Eight spindle heads and their flat belts, on a beam that sweeps sideways at up to 8.5 m/s², need a cover over their top and back; 150 a year. Take the spindle axes as height zero, the heads' front faces as depth zero and the beam's middle as centre: heads rise to +25, pulleys and belts lie from -141 to +22 in height and back to 190 in depth, the beam's deck is at -176, and separate end plates close the cover at 860 mm left and right. Keys come down on the heads' screws at depth 20; motors stand from depth 203 back, with 24 mm shafts passing forward at ±760 and -86; idlers at -98, out to ±602, are set from behind through an opening whose cover takes eight M4 screws at ±215 and ±645, at heights +23 and -159.

The cover is long and carries only itself and the thin plates screwed to it, so I laser-cut it from 2 mm sheet steel and fold it twice: back, roof and a short front lip. The 18 mm lip stiffens the roof's free edge over its 1,720 mm. Its front lies at depth 28, just behind the keys' path.

With the lip alone, the front isn't safe. The heads are 56 mm wide and 215 mm apart, so openings 159 mm wide and 86 mm high stay between them, and one 80 mm wide beside each outer head, from the heads' rail at -30 up to the lip at +56, and a hand reaches the running pulleys 119 mm behind the lip. So the lip has five 4.5 mm holes, at 0, ±400 and ±800 and at height +63, for M4 screws from the front into clinch nuts in a 2 mm steel plate behind it. I ask the beam's designer for this plate, and the spindles mustn't run before it is on. It is 1,710 mm long, to close the ends too, reaches from +70, just under the roof's bend, down to -22 and has a notch 72 mm wide, up to +33, round each head, which leaves gaps of 8 mm. The notches are open below, so the hood drops on with its plate. Heads set to another pitch need another plate.

The back's outer face is at depth 200, 3 mm before the motors, and its lower edge is 4 mm above the deck. Two slots 40 mm wide run up from that edge, so the hood drops over the motor shafts without taking the motors off.

The opening is 1,260 x 162 mm, which reaches past the outer idlers at ±602. Its long edges lie 10 mm from the screws' centres. The sheet is too thin for M4 threads, so the eight holes are 5.4 mm for clinch nuts. The end plates are welded on, then the hood is powder coated.

The part in FreeCAD (millimetres):

```python
"""Hood.

x runs from the beam's middle, y backward from the lip's front (depth 28), z up from the roof's top (height +74).
The constants in Y and Z count from the machine's body and floor, where the heads' front faces are at 160 and the spindle axes at 898.
"""

import FreeCAD as App
import Part
from FreeCAD import Vector

SIDES = (-1, 1)
CLINCH = 5.4  # the hole of an M4 clinch nut
CLEAR = 4.5  # the hole that an M4 screw passes through


def about(middle, width):
    return (middle - width / 2, middle + width / 2)


def row(middle, pitch, count):
    return [middle + pitch * (k - (count - 1) / 2) for k in range(count)]


RAIL_Z = 668
BEAM_LENGTH = 1720
SLED_Z = RAIL_Z + 40
SLED_THICK = 14
BEAM_Z = SLED_Z + SLED_THICK
MOTOR_X = 760
MOTOR_Z = BEAM_Z + 90
HOOD_Y = (188, 360)
HOOD_Z = (726, 972)
HOOD_LIP = 18
FRONT_SCREW_X, FRONT_SCREW_Z = row(0, 400, 5), 961  # hold the plate that closes the front between the heads
BELT_HATCH, BELT_HATCH_Z = (1260, 162), 830
BELT_COVER_SCREWS = [(x, z) for x in row(0, 430, 4) for z in about(0, 182)]
SHEET = 2


def block(x, y, z):
    """A box between the two limits on each axis."""
    return Part.makeBox(x[1] - x[0], y[1] - y[0], z[1] - z[0], Vector(x[0], y[0], z[0]))


def bar(length, y, z, radius):
    """A bar along X with its two long upper edges rounded."""
    box = block(about(0, length), y, z)
    edges = [e for e in box.Edges
             if abs(e.CenterOfMass.x) < 0.001 and abs(e.CenterOfMass.z - z[1]) < 0.001]
    return box.makeFillet(radius, edges)


def shaft_slot(x, y, bottom, centre, width):
    """A slot through the back wall, open at the bottom and round at the top."""
    r = width / 2
    a, b = Vector(x - r, y[0], bottom), Vector(x + r, y[0], bottom)
    c, d = Vector(x + r, y[0], centre), Vector(x - r, y[0], centre)
    top = Vector(x, y[0], centre + r)
    wire = Part.Wire([
        Part.makeLine(a, b),
        Part.makeLine(b, c),
        Part.Arc(c, top, d).toShape(),
        Part.makeLine(d, a),
    ])
    return Part.Face(wire).extrude(Vector(0, y[1] - y[0], 0))


depth, low, hatch = HOOD_Y[1] - HOOD_Y[0], HOOD_Z[0] - HOOD_Z[1], BELT_HATCH_Z - HOOD_Z[1]
through = (depth - SHEET - 1, depth + 1)  # the back wall, with 1 mm to spare on each side

# bent sheet: back wall, top and front lip
hood = bar(BEAM_LENGTH, (0, depth), (low, 0), 2 * SHEET)
hood = hood.cut(bar(BEAM_LENGTH + 2, (SHEET, depth - SHEET), (low - 1, -SHEET), SHEET))
hood = hood.cut(block(about(0, BEAM_LENGTH + 2), (-1, SHEET + 1), (low - 1, -HOOD_LIP)))

# for the motor shafts
cutters = [shaft_slot(s * MOTOR_X, through, low - 1, low + MOTOR_Z - HOOD_Z[0], 40) for s in SIDES]

# the idlers, and the rods that tighten the belts, are set through it
opening = block(about(0, BELT_HATCH[0]), through, about(hatch, BELT_HATCH[1]))
corners = [e for e in opening.Edges if abs(e.Length - (through[1] - through[0])) < 0.001]
cutters.append(opening.makeFillet(20, corners))

for x, z in BELT_COVER_SCREWS:
    cutters.append(Part.makeCylinder(CLINCH / 2, through[1] - through[0],
                                     Vector(x, through[0], hatch + z), Vector(0, 1, 0)))

# through the lip, for the front plate's screws
for x in FRONT_SCREW_X:
    cutters.append(Part.makeCylinder(CLEAR / 2, SHEET + 2,
                                     Vector(x, -1, FRONT_SCREW_Z - HOOD_Z[1]), Vector(0, 1, 0)))

result = hood.cut(cutters).removeSplitter()
Part.show(result)
```
